- Holds the leads at the outer end of a drone's arm, so that a pull from the aircraft's side doesn't reach the electronics. Datum: the arm tube's axis; X and Y across it.
- The tube's bore is 45.9 mm. A 5 mm bolt crosses it along Y, on the aircraft's side of this part.
- Power leads of 6.3 mm pass at (7, -7), (7, 2), (-7, 7) and (-7, -2).
- Signal leads of 3 mm pass at (14, -2) and (-14, 2).
- Rear arms add a 10 mm hose at (-8.5, -13), a 3 mm lead at (11, 9.5) and a 4 mm lead at (5, 9.5).
- The leads arrive with their ends already fitted.
- The arm folds daily, which draws on the leads. Damp and spray get in.
- 160,000 a year, the same for front and rear.

A pull toward the aircraft has to end in metal, and the cross bolt offers that. The grommet is a rubber plug, 8 mm thick, that sits against the bolt, so the bolt stops it. It is 46.7 mm wide at the face toward the bolt and 46.1 at the other, so the tube squeezes it all along, and the taper frees it from its mould.

Nine holes follow the leads' straight paths past the bolt. Each narrows by about 0.3 mm through the thickness and so lies snugly round its lead. Fitted ends would never pass through them, so a 1 mm slit runs from every hole to the rim, and the leads are laid in from the side. The tube then closes the slits' outer ends.

The rubber alone doesn't hold the leads. On a 6.3 mm power lead it presses with about 0.04 MPa over 158 mm², which at a friction of 0.5 holds 3 N, where a tug by hand brings 50; the tube's squeeze adds little, as the slits give way to it. So each power lead and the 4 mm lead gets a 2.5 mm wide cable tie, pulled tight against the face away from the bolt, with its head over the bolt. Only the middle 5 mm of the rubber has metal behind it, and the piece round a signal lead hangs on a neck 2.7 mm wide between two power leads, which would fold at such a tug. Each 3 mm lead is therefore bound to the thicker lead next to it by a tie of its own, about 10 mm beyond the face, where it has had room to bend across the gap of up to 3.4 mm between them. All the ties go on before the plug is pushed into the tube.

EPDM stands up to water and ageing. Holes and slits all run one way, which suits a simple compression mould. In the front arms three holes stay empty.

CAD program (CadQuery, mm):

```python
"""Cable grommet, drawn from its face on the tube's cross bolt, with Z toward the electronics. Ties on the thicker electric leads bear on its far face, over the bolt. The finished leads are laid in through its slits"""

from math import hypot, radians, tan
import cadquery as cq

DRAFT = 1.0
Z = cq.Vector(0, 0, 1)
SIDES = (1, -1)
TUBE_D = 49.9
TUBE_WALL = 2


def cone(at, along, d, length, draft=DRAFT):
    return cq.Solid.makeCone(d / 2, d / 2 - length * tan(radians(draft)), length, cq.Vector(*at), along)


FEED_LEAD = 6.3
PHASE_LEAD = 4
SIGNAL = 3
ARM_HOSE = 10
HOSE_WAY = (-8.5, -13)
LANCE_LEADS = {1: SIGNAL, -1: PHASE_LEAD}
ESC_FEED = {1: (28, -7), -1: (28, 2)}
ESC_SIGNAL = (19.5, -2)


def lance_way(which):
    return (8 + 3 * which, 9.5)


ways = [(7 * up, up * y, FEED_LEAD) for up in SIDES for _, y in ESC_FEED.values()] + [(14 * up, up * ESC_SIGNAL[1], SIGNAL) for up in SIDES]
grommet = cq.Workplane(obj=cone((0, 0, 0), Z, TUBE_D - 2 * TUBE_WALL + 0.8, 8, 2))
for y, z, d in [*ways, (*HOSE_WAY, ARM_HOSE), *((*lance_way(s), d) for s, d in LANCE_LEADS.items())]:
    start, end = hypot(y, z), TUBE_D / 2
    slit = (
        cq.Workplane(cq.Plane(origin=(0, 0, 8), xDir=(y, z, 0), normal=(0, 0, -1)))
        .center((start + end) / 2, 0)
        .rect(end - start, 1)
        .extrude(8, taper=DRAFT)
    )
    grommet = grommet.cut(cq.Workplane(obj=cone((y, z, 8), -Z, d, 8))).cut(slit)

result = grommet
```
